Right half of the casing in which a drone's spreader meters seed from a hopper into an air stream. The left half closes it at z = 0.

Datum: roller axis at z = 0; x forward, y up, z right.

- Vaned roller, 50 mm across and 49.4 mm at its right end, at (0, 0); mixers, 40 mm, at (±25, 46). All reach z = 39.6.
- Each 12 mm shaft needs a 12 × 19 × 5 seal and a 12 × 21 × 5 bearing, inside the motor plate at z = 53.5.
- Plate: 4 mm dowels at (0, 72) and (−30, −37); screws at (±30, 72) and (0, −38).
- Left half: 2.9 mm tapping screws come through it at (±59, 57) and (±37, −22).
- Hopper throat, 102 × 78 mm, reaches down to y = 74.
- Air spout, 78 × 15 mm, enters from the front at y = −37.5 and ends at x = 19. The outlet plate is at x = −62.
- A 16 × 4 mm strip brush, reaching z = 41, levels the roller.
- A jam puts 100 N on a vane. Corrosive fertiliser.
- 2,000 a year.

Trough, roller shroud, chute and air duct are one continuous passage, so they are moulded as one piece. Glass-filled nylon keeps the shafts in line under a jam and doesn't rust. Walls are 2.5 mm.

The trough floor falls at 33° to the roller. The shroud stands 1 mm off the vanes at the seam, and 0.6 mm at the side wall, as the mould's draft and the rounded corner narrow it; the brush sits in a moulded seat 18° above the roller's axis on the front. Below the brush the wall steps back to 7 mm from the vanes, so levelled seed drops freely into the duct behind the spout.

Moulded seats would not be round or true enough for bearings. They are moulded undersize; then bearing, seal and dowel seats are bored in one set-up, the bearings to 20.97 mm for a light press. The dowels therefore place the motor plate true to all three shafts.

The top and front rims lean 3° where the mould halves shut. The rear rim has only the 0.6° draft: it butts on the outlet plate at the seam, and stands 0.4 mm off it at the side wall. That gap is under 4% of the duct's section.

The model, in CadQuery:

```python
"""Right feeder half. The roller's axis lies at y = 168 here, not at 0 as in the brief. Y, Z and X in the names stand for x, y and z."""

import math
import cadquery as cq

PILOT, BOSS = 2.4, 6.2  # for 2.9 tapping screws
CORNER_R, ROOT_R = 1.2, 0.5  # inside corners of mouldings: between walls, and at the roots of ribs and bosses
SHUT_OFF = 3  # lean of the mouths and holes at which a mould's halves shut on each other
ROLLER_Z = 168
ROLLER_D = 50
MIXER_Y = 25
MIXER_Z = 214
AXLES = [(0, ROLLER_Z), (-MIXER_Y, MIXER_Z), (MIXER_Y, MIXER_Z)]
CHAMBER_HALF, FEEDER_WALL, MOUTH_HALF, MOUTH_TOP, TROUGH_Z, DROP_HALF = 40, 2.5, 52, 250, (178, 196), 12
DUCT_Y, DUCT_Z = (-62, 45), (122, 139)
FEEDER_LUGS = [(-59, 225), (59, 225), (-37, 146), (37, 146)]
FEEDER_POSTS, FEEDER_DOWELS, DOWEL = [(-30, 240), (30, 240), (0, 130)], [(0, 240), (-30, 131)], (4, 10)
FEED_BEARING, FEED_SEAL, FEED_BEARING_X = (12, 21, 5), (12, 19, 5), 48.2  # 6801
WIPER, WIPER_R, WIPER_PLAY, WIPER_ANGLE, WIPER_POCKET = (16, 4), 1.2, 1.1, 18, 1.2  # play: at the seam, from where the seat narrows
CHUTE = [(32, 186), (32, 155), (17, 138)]  # below the brush the wall stands a granule and a half off the vanes
PLATE_X = 53.5
PLATE_T = 3


def inset(span, by):
    return span[0] + by, span[1] - by


def slope(angle):
    return math.tan(math.radians(angle))


def rectangle(xs, ys):
    """A rectangle between two x and two y, on the seam."""
    return cq.Workplane(origin=(sum(xs) / 2, sum(ys) / 2, 0)).rect(xs[1] - xs[0], ys[1] - ys[0])


def pins(places, d, z0, z1, draft=0):
    """Round bosses or holes along z: d across at z0, and narrowing toward z1 by the draft."""
    h, way = abs(z1 - z0), (0, 0, math.copysign(1, z1 - z0))
    if draft:
        pin = cq.Solid.makeCone(d / 2, d / 2 - h * slope(draft), h)
    else:
        pin = cq.Solid.makeCylinder(d / 2, h)
    return cq.Compound.makeCompound([pin.moved(cq.Location(cq.Plane((x, y, z0), (0.6, 0.8, 0), way))) for x, y in places])


def hollow_corners(section):
    """A test for a section's sharp inside corners: more than half of their surroundings is solid."""
    body = section.solids().val()
    ring = [cq.Vector(0.1 * math.cos(k * math.pi / 18), 0.1 * math.sin(k * math.pi / 18), 0) for k in range(36)]
    return lambda edge: sum(body.isInside(edge.Center() + step) for step in ring) > 20


FEEDER_OUT = CHAMBER_HALF + FEEDER_WALL
WIPER_WAY = cq.Vector(math.cos(math.radians(WIPER_ANGLE)), math.sin(math.radians(WIPER_ANGLE)), 0)
WIPER_PLACE = cq.Plane(cq.Vector(0, ROLLER_Z, 0) + WIPER_WAY * (ROLLER_D / 2 + 0.1 + WIPER[0] / 2), WIPER_WAY, cq.Vector(0, 0, 1))


def feeder_section(wall, past):
    """Trough, roller shroud, chute and air duct, grown by a wall, which takes in the brush's seat; the three mouths reach so far past their ends."""
    r, knee = ROLLER_D / 2 + 1, 2 + wall
    right = [(r - 14, TROUGH_Z[0] - 8 - 1.2 * wall), (MOUTH_HALF + wall, TROUGH_Z[1] - wall / 2), (MOUTH_HALF + wall, MOUTH_TOP + past)]
    trough = (
        cq.Workplane()
        .polyline(right + [(-x, y) for x, y in right[::-1]])
        .close()
        .extrude(-1)
        .edges("|Z")
        .edges(">>Y[1]")
        .fillet(knee)
    )
    shroud = cq.Workplane(origin=(0, ROLLER_Z, 0)).circle(r + wall).extrude(-1)
    (y0, z0), (y1, z1), (y2, z2) = CHUTE
    chute = (
        cq.Workplane()
        .polyline([(-DROP_HALF - wall, z2), (y2 + 1.35 * wall, z2), (y1 + wall, z1 - 0.4 * wall), (y0 + wall, z0), (-DROP_HALF - wall, z0)])
        .close()
        .extrude(-1)
        .edges("|Z")
        .edges(">>Y[1]")
        .fillet(knee)
    )
    duct = rectangle(inset(DUCT_Y, -past), inset(DUCT_Z, -wall)).extrude(-1)
    section = trough.union(shroud).union(chute).union(duct)
    if wall:
        seat = (
            cq.Workplane(WIPER_PLACE)
            .rect(*(size + WIPER_PLAY + 2 * wall for size in WIPER))
            .extrude(-1)
            .edges("|Z")
            .fillet(knee)
        )
        section = section.union(seat)
    section = section.edges("|Z").filter(hollow_corners(section)).fillet(1 if wall else ROOT_R)
    return section.faces(">Z").wires().val()


def feeder_form(wall, past, depth):
    mouths = [(0, MOUTH_TOP + past, depth), *((y, sum(DUCT_Z) / 2, depth) for y in inset(DUCT_Y, -past))]
    return (
        cq.Workplane()
        .add(feeder_section(wall, past))
        .toPending()
        .extrude(depth, taper=0.6)
        .faces(">Z")
        .edges()
        .filter(lambda e: all((e.Center() - cq.Vector(*mouth)).Length > 1 for mouth in mouths))
        .fillet(CORNER_R + wall)
    )


def leaning_mouth(xs, ys):
    """What leans the rim round a mouth."""
    lean = PLATE_X * slope(SHUT_OFF)
    return (
        rectangle(xs, ys)
        .workplane(offset=PLATE_X)
        .rect(xs[1] - xs[0] + 2 * lean, ys[1] - ys[0] + 2 * lean)
        .loft(ruled=True)
    )


FEEDER_LUG_H = 8
DOWEL_X = PLATE_X + PLATE_T - DOWEL[1]
FEEDER_SEATS = {"bearing": (AXLES, FEED_BEARING[1] - 0.03, FEED_BEARING_X), "seal": (AXLES, FEED_SEAL[1], FEEDER_OUT),
                "dowel": (FEEDER_DOWELS, DOWEL[0] - 0.02, DOWEL_X)}  # places, diameter and floor; cut in one set-up after moulding


def is_root(edge):
    """Whether an edge lies at the root of a boss or a lug."""
    c = edge.Center()
    if any((c - cq.Vector(x, y, FEEDER_OUT)).Length < 0.01 for x, y in AXLES + FEEDER_POSTS + FEEDER_DOWELS):
        return True
    on_trough = abs(abs(c.x) - MOUTH_HALF - FEEDER_WALL) < 0.2 and abs(c.y - FEEDER_LUGS[1][1]) < 4
    on_duct = abs(c.y - DUCT_Z[1] - FEEDER_WALL) < 0.2 and abs(abs(c.x) - FEEDER_LUGS[3][0]) < 4
    return 0.1 < c.z < FEEDER_LUG_H + 0.1 and (on_trough or on_duct)


def feeder_moulding():
    half = feeder_form(FEEDER_WALL, 0, FEEDER_OUT)
    for y, z in FEEDER_LUGS:
        if z > ROLLER_Z:
            middle, size = (y - math.copysign(2.25, y), z, 0), (11.5, 7)
        else:
            middle, size = (y, z - 2.25, 0), (7, 11.5)
        lug = (
            cq.Workplane(origin=middle)
            .sketch()
            .rect(*size)
            .vertices()
            .fillet(3)
            .finalize()
            .extrude(FEEDER_LUG_H, taper=1)
        )
        half = half.union(lug)
    half = (
        half.union(pins(AXLES, FEED_BEARING[1] + 5, FEEDER_OUT, PLATE_X, 1))
        .union(pins(FEEDER_POSTS, BOSS + 0.4, FEEDER_OUT, PLATE_X, 1))
        .union(pins(FEEDER_DOWELS, DOWEL[0] + 2 * FEEDER_WALL, FEEDER_OUT, PLATE_X, 1))
    )
    half = half.edges().filter(is_root).fillet(CORNER_R)
    half = (
        half.cut(pins(FEEDER_DOWELS, DOWEL[0] - 0.15, PLATE_X, FEEDER_OUT, 0.6))
        .cut(feeder_form(0, 5, CHAMBER_HALF))
        .cut(pins(AXLES, FEED_BEARING[0] + 0.6, CHAMBER_HALF, FEEDER_OUT))
        .cut(pins(AXLES, FEED_SEAL[1] - 0.4, FEED_BEARING_X, FEEDER_OUT, 1))
        .cut(pins(AXLES, FEED_BEARING[1] - 0.4, PLATE_X, FEED_BEARING_X, 1))
        .cut(pins(FEEDER_POSTS, PILOT + 0.1, PLATE_X, FEEDER_OUT, 0.6))
        .cut(pins(FEEDER_LUGS, PILOT - 0.1, 0, FEEDER_LUG_H, -0.6))
    )
    wiper_seat = (
        cq.Workplane(WIPER_PLACE)
        .sketch()
        .rect(*(size + WIPER_PLAY for size in WIPER))
        .vertices()
        .fillet(WIPER_R + WIPER_PLAY / 2)
        .finalize()
        .extrude(CHAMBER_HALF + WIPER_POCKET, taper=0.6)
    )
    # The hopper's throat and the air spout both reach inside. The rear rim butts on the outlet plate.
    throat = leaning_mouth((-2 * MOUTH_HALF, 2 * MOUTH_HALF), (MOUTH_TOP, MOUTH_TOP + 10))
    spout = leaning_mouth((DUCT_Y[1], DUCT_Y[1] + 10), inset(DUCT_Z, -2 * FEEDER_WALL))
    return half.cut(wiper_seat).cut(throat).cut(spout)


half = feeder_moulding()
for places, d, floor in FEEDER_SEATS.values():
    half = half.cut(pins(places, d, floor, PLATE_X))

result = half
```
